A sheet-metal door hangs on three hinges at the left of an indoor electrical box. This part is the box's half of one hinge. All distances are from the pin's axis.

- The pin is 3 mm in diameter, vertical, and fixed in the door. It must turn freely here.
- The box's side wall lies 4.8 mm inboard. Its front edge is 10.8 mm forward.
- The door's rim runs between wall and pin, its inner face 2.7 mm inboard. At the hinge it is notched 21 mm long, back to 4 mm forward of the axis, and the notch's edge swings round the pin as the door opens.
- The door's own knuckles close both ends of that 21 mm.
- Load: a 100 N pull on the shut door's lower free corner puts 107 N on its catch, 345 mm higher. With the outer hinges 330 mm apart, one hinge takes at most 107 x 345 / 330 = 112 N, fore and aft.
- 18,000 a year.

The tight place is the 4.8 − 2.7 = 2.1 mm between the box's wall and the door's rim. A leaf 1.5 mm thick lies flat on the wall there and leaves 0.6 mm for the rim.

From the flat, the strip steps outward behind the pin and curls round it. A step in front would still clear the notch's edge, by about 0.4 mm, but it would cut the flat that is welded to the wall from 9.75 to 4.95 mm. The notch's edge passes at a radius of about 4.3 mm, and the knuckle's outside is at 3.15 mm.

The bore is 3.3 mm, so the pin turns with 0.3 mm of play. The knuckle is 20 mm long, which leaves 0.5 mm at each end.

The 112 N acts 4.05 mm from the middle of the flat: 112 x 4.05 / (20 x 1.5² / 6) = 60 MPa, low for S355 steel.

At 18,000 a year a progressive die pays. It notches, curls and cranks the strip. The leaf is then welded to the wall and painted with the box.

CAD program (build123d, mm):

```python
"""Hinge leaf."""

from build123d import *

WIDTH = 225
T = 1.2
LAP = 3.3
WALL = WIDTH / 2 - LAP - T
HINGE_PIN = 3
KNUCKLE_L = 20
LEAF_T = 1.5
HINGE_X, HINGE_Y = -(WIDTH + HINGE_PIN) / 2, 12


def bent(points, t, r):
    """Section of a strip whose middle runs through the points, bent to the inner radius r."""
    with BuildSketch() as section:
        with BuildLine():
            FilletPolyline(*points, radius=r + t / 2)
        trace(line_width=t)
    return section.sketch


x, r = -HINGE_X - WALL - T - LEAF_T / 2, (HINGE_PIN + 0.3 + LEAF_T) / 2
with BuildPart() as leaf:
    extrude(bent([(x, 2 * T - HINGE_Y), (x, r), (0, r)], LEAF_T, LEAF_T), KNUCKLE_L / 2, both=True)
    with BuildSketch(Plane.YZ), Locations((r, 0)):
        Rectangle(LEAF_T, KNUCKLE_L)
    revolve(axis=Axis.Z, revolution_arc=255)

result = leaf.part
```
